- Job: winds up one ukulele string, driven by a small gear wheel.
- Datum: back face of the head; "front" is the string's side.
- Bushing: 6.0 mm bore, from 6.5 to 14.2 mm in front.
- Plate: 1.2 mm thick, lying on the datum, with a 5.0 mm bore. It must not be clamped.
- Wheel: 3.7 mm square bore; hub face 1.3 mm behind the datum, outer face 8.3 mm behind. An M2 × 4 screw with a 0.3 mm washer holds it.
- String: nylon, 0.6 to 0.9 mm, arriving between 17 and 19.5 mm in front with up to 45 N. It must be easy to fasten and must not be cut.
- Greased and turned by hand.
- 200,000 a year.

The string pulls 5.3 mm in front of the bushing's edge, so the bending moment is 45 × 5.3 = 239 N mm. On a 5.85 mm round that is 12 MPa, which is little for steel. The running fits and the wheel decide the sizes.

From the front, the post steps down from 5.85 mm to a 4.9 mm pivot in the plate and then to a 3.65 mm square for the wheel. The wheel sits on the steps under the square, 1.4 mm from the shoulder. The 1.2 mm plate between them therefore keeps 0.2 mm of float however hard the screw is tightened. The square ends 0.3 mm below the wheel's face, so the washer presses on the wheel.

A shallow waist gathers the turns over a 1.8 mm cross hole, whose mouths are countersunk to spare the string. The M2 hole is drilled 1.2 mm deeper than its thread, for the tap.

Free-cutting steel is turned and tapped in one chucking, then milled, cross-drilled and nickel-plated.

The part in FreeCAD (millimetres):

```python
"""Post. The wheel is clamped on the steps under the square, so that the plate runs free on the pivot."""

import FreeCAD as App
import Part
from FreeCAD import Vector

CHAMFER = 0.3
WORM_Z = 6.5
WHEEL_WIDTH = 3.6
SQUARE = 3.7
SQUARE_PLAY = 0.05
STRIP = 1.2
END_PLAY = 0.1
PLATE_BORE = 5
WHEEL_SEAT = STRIP + END_PLAY
WHEEL_TOP = WORM_Z + WHEEL_WIDTH / 2
RUNNING_PLAY = 0.1
BUSHING_BORE = 6
POST_PLAY = 0.15
POST_LENGTH = 24
STRING_HOLE = 1.8
STRING_MOUTH = 2.6
STRING_HOLE_Z = -19.5
POST_D, PIVOT_D, POST_TOP = BUSHING_BORE - POST_PLAY, PLATE_BORE - RUNNING_PLAY, WHEEL_TOP - 0.3
WAIST_R, WAIST_DEPTH, TAP_DEPTH, TAP_DRILL, TAP_DRILL_DEPTH = 4, 0.5, 4.2, 1.6, 5.4
WHEEL_SCREW = (2, 4, 4, 1.6)

waist_half = (WAIST_R**2 - (WAIST_R - WAIST_DEPTH) ** 2) ** 0.5
waist_bottom = Vector(POST_D / 2, 0, STRING_HOLE_Z - waist_half)
waist_middle = Vector(POST_D / 2 - WAIST_DEPTH, 0, STRING_HOLE_Z)
waist_top = Vector(POST_D / 2, 0, STRING_HOLE_Z + waist_half)
below_waist = Part.makePolygon([
    Vector(0, 0, -POST_LENGTH),
    Vector(POST_D / 2 - CHAMFER, 0, -POST_LENGTH),
    Vector(POST_D / 2, 0, -POST_LENGTH + CHAMFER),
    waist_bottom,
])
waist = Part.Arc(waist_bottom, waist_middle, waist_top).toShape()
above_waist = Part.makePolygon([
    waist_top,
    Vector(POST_D / 2, 0, -END_PLAY),
    Vector(PIVOT_D / 2, 0, -END_PLAY),
    Vector(PIVOT_D / 2, 0, POST_TOP - CHAMFER),
    Vector(PIVOT_D / 2 - CHAMFER, 0, POST_TOP),
    Vector(0, 0, POST_TOP),
    Vector(0, 0, -POST_LENGTH),
])
profile = Part.Wire(below_waist.Edges + [waist] + above_waist.Edges)
post = Part.Face(profile).revolve(Vector(0, 0, 0), Vector(0, 0, 1), 360)

side = SQUARE - SQUARE_PLAY
square = Part.makeBox(side, side, POST_TOP, Vector(-side / 2, -side / 2, WHEEL_SEAT))
around_square = Part.makeCylinder(POST_D, POST_TOP, Vector(0, 0, WHEEL_SEAT)).cut(square)
post = post.cut(around_square)

# tapped M2
down = Vector(0, 0, -1)
post = post.cut(Part.makeCylinder(WHEEL_SCREW[0] / 2, TAP_DEPTH, Vector(0, 0, POST_TOP), down))
post = post.cut(Part.makeCylinder(TAP_DRILL / 2, TAP_DRILL_DEPTH, Vector(0, 0, POST_TOP), down))

# both mouths are eased, so that they don't cut the string
mouth_y = POST_D / 2 - WAIST_DEPTH
neck_y = mouth_y - (STRING_MOUTH - STRING_HOLE) / 2
string_profile = Part.makePolygon([
    Vector(0, -POST_D, STRING_HOLE_Z),
    Vector(STRING_MOUTH / 2, -POST_D, STRING_HOLE_Z),
    Vector(STRING_MOUTH / 2, -mouth_y, STRING_HOLE_Z),
    Vector(STRING_HOLE / 2, -neck_y, STRING_HOLE_Z),
    Vector(STRING_HOLE / 2, neck_y, STRING_HOLE_Z),
    Vector(STRING_MOUTH / 2, mouth_y, STRING_HOLE_Z),
    Vector(STRING_MOUTH / 2, POST_D, STRING_HOLE_Z),
    Vector(0, POST_D, STRING_HOLE_Z),
    Vector(0, -POST_D, STRING_HOLE_Z),
])
string_hole = Part.Face(string_profile).revolve(Vector(0, 0, STRING_HOLE_Z), Vector(0, 1, 0), 360)

result = post.cut(string_hole).removeSplitter()
Part.show(result)
```
